Near its tip, a robot's hollow forearm has a side window where the lines for wrist and gripper come out. Design its cover. Positions are from the window's middle, along the arm.

- The window is 110 × 28 mm with round ends, on a flat land about 13.3 mm wide.
- Four M4 threads lie at (±41, ±20.5).
- Two 6 mm motor leads leave through split grommets. Their plugs, 12 mm square, must pass the cover.
- One signal socket and one air coupling, both M16 with 19 mm hexagon nuts behind the cover, serve the gripper.
- The leads run on toward the wrist, so they belong at that end.
- The arm swings fast: weight counts here.
- 300 a year, for dusty halls.

Four outlets must share a window only 110 mm long. The 19 mm nuts measure 22 mm over their corners, so I space all four holes 24 mm apart. The outermost centres then lie at ±36 mm, and the nuts still fit inside the window's round ends.

Socket and air coupling take the two places nearer the elbow, in 16.2 mm holes. The leads get the two nearer the wrist. A 12 mm square plug measures 17 mm across its corners, so those holes are 18 mm; the grommets close them afterwards.

The plate follows the window's shape, 13 mm larger all round: 136 × 54 mm. That covers the screws and ends just inside the land's edge.

It is a flat sheet with holes, so I laser-cut it from 5052 aluminium, 2.28 mm thick. It is stiff enough to take a tug on the hose, weighs about a third of steel, and is painted.

CAD program (FreeCAD, mm):

```python
"""Wrist cover. X runs along the forearm from the elbow's axis, so the window's middle lies at X = 465; the face on the land is Z = 0."""

import FreeCAD as App
import Part
from FreeCAD import Vector

SOCKET_D = 16.2
WINDOWS = [(200, 110, 56, 41), (465, 110, 28, 52)]  # at, length, width, face
OUTLET_PITCH, GROMMET_HOLE = 24, 18  # the plugs of the motor leads pass the grommets' holes
WINDOW_LAND, COVER_T, COVER_LAP = 13, 2.28, 12
CLEAR = {3: 3.4, 4: 4.5, 5: 5.5, 6: 6.6, 8: 9, 10: 11, 12: 13.5}  # ISO 273, medium
CORNERS = [(-1, -1), (1, -1), (1, 1), (-1, 1)]


def window_screws(window):
    at, length, width, face = window
    return [(at + x * (length / 2 - width / 2), y * (width + WINDOW_LAND) / 2) for x, y in CORNERS]


def window_outline(window, grow=0):
    at, length, width, face = window
    r = width / 2 + grow
    x1, x2 = at - (length - width) / 2, at + (length - width) / 2
    edges = [
        Part.LineSegment(Vector(x1, -r, 0), Vector(x2, -r, 0)).toShape(),
        Part.Arc(Vector(x2, -r, 0), Vector(x2 + r, 0, 0), Vector(x2, r, 0)).toShape(),
        Part.LineSegment(Vector(x2, r, 0), Vector(x1, r, 0)).toShape(),
        Part.Arc(Vector(x1, r, 0), Vector(x1 - r, 0, 0), Vector(x1, -r, 0)).toShape(),
    ]
    return Part.Face(Part.Wire(edges))


AIR_OUTLET, TOOL_OUTLET, *GROMMETS = [(WINDOWS[1][0] + (k - 1.5) * OUTLET_PITCH, 0) for k in range(4)]


def holes(points, diameter):
    return [Part.makeCylinder(diameter / 2, COVER_T + 2, Vector(x, y, -1)) for x, y in points]


def window_cover(window):
    plate = window_outline(window, COVER_LAP + 1).extrude(Vector(0, 0, COVER_T))
    return plate.cut(holes(window_screws(window), CLEAR[4]))


cover = window_cover(WINDOWS[1])
cover = cover.cut(holes(GROMMETS, GROMMET_HOLE) + holes([AIR_OUTLET, TOOL_OUTLET], SOCKET_D))

result = cover
Part.show(result)
```
